Six motor leads meet the supply on this board. Its datum is the middle of its underside.

It rests on an earthed metal frame: a lengthwise spine 8 wide, and two cross ribs 3 wide and 24 long at 9 to either side of the middle. Each crossing has an M4 thread for a pan-head screw, 12 long, with a wave washer under its head, 9 across and 0.5 thick when flat. A gasket with an opening of 50.4 × 38.4 surrounds the board.

It carries six M4 × 16 hexagon bolts as studs, heads down (7 across flats, 2.8 high). Flat links with 18 mm between holes must join neighbours both along and across. The leads arrive from the two long sides with ring lugs, which lie on a 3.2 mm nut; the barrels are 3.8 thick and reach 12 from the stud.

Nuts are tightened to 1.2 Nm, at 400 V, in a warm and sometimes damp box. 50,000 a year.

The board has to insulate and stay tight under nuts for years in the warm. A thermoplastic would creep, so I compression-mould it in BMC.

It is 50 × 38 mm, with the studs in a three-by-two grid at 18 mm, so one link fits both ways. The 12 mm thickness comes from the stud heads. They sit in hexagonal pockets that keep them from turning, under a 4.5 mm web, and so end 4.7 mm above the earthed frame.

The fixing screws are earthed too. Their seats are sunk to 5 mm above the underside, which puts the heads 3.4 mm below the top. Links laid across the board pass close beside them, but well above.

Along each long side stands a comb, 4 mm high, with 4.2 mm notches. Each lug's barrel lies in one, so the lug cannot swing towards its neighbour while the nut is tightened. All upright faces have draft, and there are no undercuts.

CAD program (FreeCAD, mm):

```python
"""Terminal board."""

import math

import FreeCAD as App
import Part
from FreeCAD import Vector

DRAFT = 1.5
M4_HOLE = 4.5
BOARD_L, BOARD_W, BOARD_R, BOARD_H, BOARD_WEB, BOARD_SEAT, STUD_PITCH = 50, 38, 2, 12, 4.5, 5, 18
COMB_AT, COMB_T, COMB_H, COMB_NOTCH = 17.3, 2.2, 4, 4.2
M4_AF = 7
BOARD_HOLES = [Vector(x, 0, 0) for x in (-STUD_PITCH / 2, STUD_PITCH / 2)]
STUDS = dict(zip(
    ("U1", "W2", "V1", "U2", "W1", "V2"),
    [Vector(x, y, 0) for x in (-STUD_PITCH, 0, STUD_PITCH) for y in (-STUD_PITCH / 2, STUD_PITCH / 2)],
))


def rounded_rectangle(length, width, radius, z):
    """Wire of a rectangle with round corners, centred on the Z axis."""
    edges = []
    last = Vector(length / 2, -width / 2 + radius, z)
    for i, (sx, sy) in enumerate(((1, 1), (-1, 1), (-1, -1), (1, -1))):
        centre = Vector(sx * (length / 2 - radius), sy * (width / 2 - radius), z)
        start, middle, end = [
            centre + Vector(radius * math.cos(math.radians(a)), radius * math.sin(math.radians(a)), 0)
            for a in (90 * i, 90 * i + 45, 90 * i + 90)
        ]
        edges.append(Part.LineSegment(last, start).toShape())
        edges.append(Part.Arc(start, middle, end).toShape())
        last = end
    return Part.Wire(edges)


def drafted_block(length, width, radius, height):
    """Block with round corners that narrows upwards by DRAFT."""
    inset = height * math.tan(math.radians(DRAFT))
    bottom = rounded_rectangle(length, width, radius, 0)
    top = rounded_rectangle(length - 2 * inset, width - 2 * inset, radius - inset, height)
    return Part.makeLoft([bottom, top], True, True)


def hexagon(apothem, z):
    """Hexagonal wire with a corner on +X."""
    r = apothem / math.cos(math.radians(30))
    points = [Vector(r * math.cos(math.radians(a)), r * math.sin(math.radians(a)), z) for a in range(0, 360, 60)]
    return Part.makePolygon(points + points[:1])


board = drafted_block(BOARD_L, BOARD_W, BOARD_R, BOARD_H)

# two combs: each lug's barrel lies in a notch, so that it cannot turn
comb = drafted_block(BOARD_L - 2, COMB_T, 0.9, COMB_H)
half = COMB_NOTCH / 2
half_top = half + COMB_H * math.tan(math.radians(DRAFT))
profile = Part.makePolygon([
    Vector(-half, -BOARD_W / 2, 0),
    Vector(half, -BOARD_W / 2, 0),
    Vector(half_top, -BOARD_W / 2, COMB_H),
    Vector(-half_top, -BOARD_W / 2, COMB_H),
    Vector(-half, -BOARD_W / 2, 0),
])
notch = Part.Face(profile).extrude(Vector(0, BOARD_W, 0))
comb = comb.cut([notch.translated(Vector(x, 0, 0)) for x in (-STUD_PITCH, 0, STUD_PITCH)])
board = board.multiFuse([comb.translated(Vector(0, y, BOARD_H)) for y in (-COMB_AT, COMB_AT)]).removeSplitter()

# the studs' heads lie deep, clear of the frame
head_depth = BOARD_H - BOARD_WEB
apothem = M4_AF / 2 + 0.1
head = Part.makeLoft(
    [hexagon(apothem + head_depth * math.tan(math.radians(1)), 0), hexagon(apothem, head_depth)], True, True
)
board = board.cut([head.translated(stud) for stud in STUDS.values()])

board = board.cut([
    Part.makeCone(4.7, 4.9, BOARD_H - BOARD_SEAT, hole + Vector(0, 0, BOARD_SEAT)) for hole in BOARD_HOLES
])
board = board.cut([
    Part.makeCone(M4_HOLE / 2 - 0.05, M4_HOLE / 2 - 0.15, BOARD_H, at) for at in [*STUDS.values(), *BOARD_HOLES]
])

result = board.removeSplitter()
Part.show(result)
```
